A folding machine's apron swings on two of these pins, one at each end of the fold line.
- Along the axis, from the inside: inner leg 50 mm, gap 0.5, fixed bronze bush 49, gap 0.5, outer leg 40. All bores are 30 mm.
- The pin turns with the legs, through 135 degrees, up to three folds a minute. An M8 set screw in the outer leg holds it.
- Load across the bush: up to 56 kN, at the end of the swing, where 45 kN from half the sheet's push and 12 kN from the cylinder nearly add up.
- On the right, a dial covers the outer leg, and the stud of its knob reaches 2 mm into the bore.
- Inboard of the inner leg there are less than 50 mm, so the pin goes in and comes out from outside, even after years in dust and oil.
- 300 a year.

Loaded between two legs, the pin works as a short beam. It is loose in their bores, so it is reckoned as resting at their middles, 95 mm apart. With 56 kN spread over the 49 mm bush, a 29.94 mm pin sees 56,000 × (95 / 4 - 49 / 8) / 2635 = 375 MPa in bending, and the bush 56,000 / (30 × 49) = 38 MPa. It is turned from heat-treated 42CrMo4, which yields at about 750 MPa, twice that, and has a harder surface than plain steel to run in bronze.

The diameter leaves 0.06 mm of play in the 30 mm bores. The pin is 137 mm long against 140 mm over the legs. With its inner end flush, the outer end lies 3 mm deep, 1 mm clear of the knob's stud.

There is no head; the set screw holds the pin. The outer end is tapped M10, 16 mm deep, for a puller, since nobody can drive the pin out from inside. Both ends have 1 mm chamfers to enter the bores, and the inner one a centre hole for turning. That hole is a 5 mm bore with a 60° countersink, 7 mm across. On a plain bore a lathe centre would ride on the sharp edge; the countersink gives it a cone 2 mm long to bear on.

CAD program (FreeCAD, mm):

```python
"""Hinge pin."""

import FreeCAD as App
import Part
from FreeCAD import Vector

PLAY = 0.06
HINGE_PIN_D = 30
HINGE_X = 963
LEG_T = 50
OUTER_LEG_T = 40
OUTER_LEG_X = HINGE_X + 2 * LEG_T + OUTER_LEG_T / 2
HINGE_OUT = OUTER_LEG_X + OUTER_LEG_T / 2
Z = Vector(0, 0, 1)
O = Vector(0, 0, 0)

PITCH = {4: 0.7, 5: 0.8, 6: 1, 8: 1.25, 10: 1.5, 12: 1.75, 16: 2, 20: 2.5, 24: 3, 27: 3}


def drill(shape, at, along, d, depth):
    """A blind hole with a conical end."""
    shape = shape.cut(Part.makeCylinder(d / 2, depth, at, along))
    return shape.cut(Part.makeCone(d / 2, 0, 0.3 * d, at + along * depth, along))


def tap_drill(d, pitch):
    return round(d - pitch, 1) if d < 14 else round(4 * (d - pitch)) / 4


def tap(shape, at, along, d, depth):
    """Blind tapped hole, drilled three pitches deeper than the thread."""
    shape = drill(shape, at, along, tap_drill(d, PITCH[d]), depth + 3 * PITCH[d])
    return shape.cut(Part.makeCylinder(d / 2, depth, at, along))


r, length = (HINGE_PIN_D - PLAY) / 2, HINGE_OUT - HINGE_X - 3
piece = Part.makeCylinder(r, length)
piece = piece.makeChamfer(1, [e for e in piece.Edges if isinstance(e.Curve, Part.Circle)])
piece = tap(piece, Vector(0, 0, length), -Z, 10, 16)  # for a puller
piece = drill(piece, O, Z, 5, 5)  # centre hole
piece = piece.cut(Part.makeCone(3.5, 0, 3.5 * 3**0.5, O, Z))  # its 60 degree countersink, 7 across, seats the lathe centre

result = piece
Part.show(result)
```
